The light-tight door of a plate imager is driven by a stepper that stands on the top plate of a dark box. This part carries the motor at the right height.
- Datum: the motor's axis, and the upper face of the top plate. The plate is 6 mm thick, with a 22.1 mm hole on the axis. It has two M3 threads for this part, one 14 mm to the right and 26 mm in front of the axis, the other 14 mm to the left and 26 mm behind.
- Motor: 42.3 mm square, pilot 22 x 2 mm, four M3 threads 4.5 mm deep on a 31 mm square. Its 24 mm shaft points down and must end 3 mm below the plate's underside.
- A 20 mm pinion is already on the shaft. Motor, pinion and this part go on from above as one unit.
- No room light may enter around the shaft.
- Load: 0.26 N m from the motor, and 29 N sideways at the pinion, 9 mm below the datum face.
- Yearly number: 200.

The shaft sets the height: 24 - 6 - 3 = 15 mm. Four pillars would do for strength, but they would let light in at the shaft hole. A solid block of 6061, 42 x 62 mm, closes it all round.

The 22.1 mm bore centres the motor's pilot, and the 20 mm pinion passes through it with 1 mm all round.

The motor's screws enter from below, before the unit is fitted. Their heads sit in counterbores over 4.5 mm of metal, so an M3 x 8 screw engages 3.5 mm of the motor's thread.

Two more M3 screws hold the block to the top plate. They stand 26 mm in front of and behind the axis. The motor reaches only 21.2 mm, so a key can get past it. They are 59 mm apart on a diagonal, and the motor's torque loads each with 260 / 59 = 4.4 N. The push at the pinion adds 29 / 2 = 14.5 N, so each takes at most 19 N sideways. The push also tips the block with 29 x 9 = 261 N mm, which pulls the screw farther from the tipping edge with 261 / 57 = 4.6 N. A tightened M3 screw clamps with over 1000 N, so friction alone holds the block.

The block is milled, with the bore and the motor's screw holes in one set-up.

The part in build123d (millimetres):

```python
"""Motor spacer. The origin is on the motor's axis, in the face that carries the motor.

z points down in use: the top plate's upper face is at z = 15. x points right, y to the front.
So the directions named DOWN and REAR below point up and to the front in use.
"""

from build123d import *

DOWN = (0, 0, -1)
RIGHT = (1, 0, 0)
REAR = (0, 1, 0)
SIDES = (-1, 1)
CUT = Mode.SUBTRACT
CLEARANCE = {3: 3.4, 4: 4.5, 6: 6.6}


def facing(out, points):
    """Places for screws and holes whose heads look along out."""
    return [Location(Plane(point, x_dir=REAR if out[0] else RIGHT, z_dir=out)) for point in points]


def corners(x, y, z=0):
    return [Pos(i * x / 2, j * y / 2, z) for i in SIDES for j in SIDES]


def span(size, middle=0):
    return middle - size / 2, middle + size / 2


MOTOR_HOLES = 31
MOTOR_PILOT = 22
SPACER_H = 15
SPACER_SCREWS = facing(DOWN, [(s * 14, s * 26, SPACER_H - 5) for s in SIDES])


def block(x, y, z, radius=0, mode=Mode.ADD):
    """A box between pairs of coordinates, with its upright edges rounded."""
    box = Solid.make_box(*(abs(b - a) for a, b in (x, y, z)), Plane((min(x), min(y), min(z))))
    add(box.fillet(radius, box.edges().filter_by(Axis.Z)) if radius else box, mode=mode)


def rod(d, start, end, places=((0, 0),), mode=Mode.ADD):
    """A cylinder along the z of each place."""
    with Locations(*places), Locations((0, 0, (start + end) / 2)):
        Cylinder(d / 2, abs(end - start), mode=mode)


def clear(places, m, grip, sunk=False):
    """Clearance holes under screw heads, countersunk for ISO 10642 if sunk."""
    rod(CLEARANCE[m], 0, -grip, places, CUT)
    if sunk:
        with Locations(*places):
            Cone(0, 1.15 * m, 1.15 * m, align=(Align.CENTER, Align.CENTER, Align.MAX), mode=CUT)


def counterbored(places, grip, depth=30):
    clear(places, 3, grip)
    rod(6.5, 0, depth, places, CUT)


with BuildPart() as spacer:
    block(span(42), span(62), (0, SPACER_H), 4)
    rod(MOTOR_PILOT + 0.1, 0, SPACER_H, mode=CUT)
    counterbored(corners(MOTOR_HOLES, MOTOR_HOLES, 4.5), 4.5)
    counterbored(SPACER_SCREWS, 5)

result = spacer.part
```
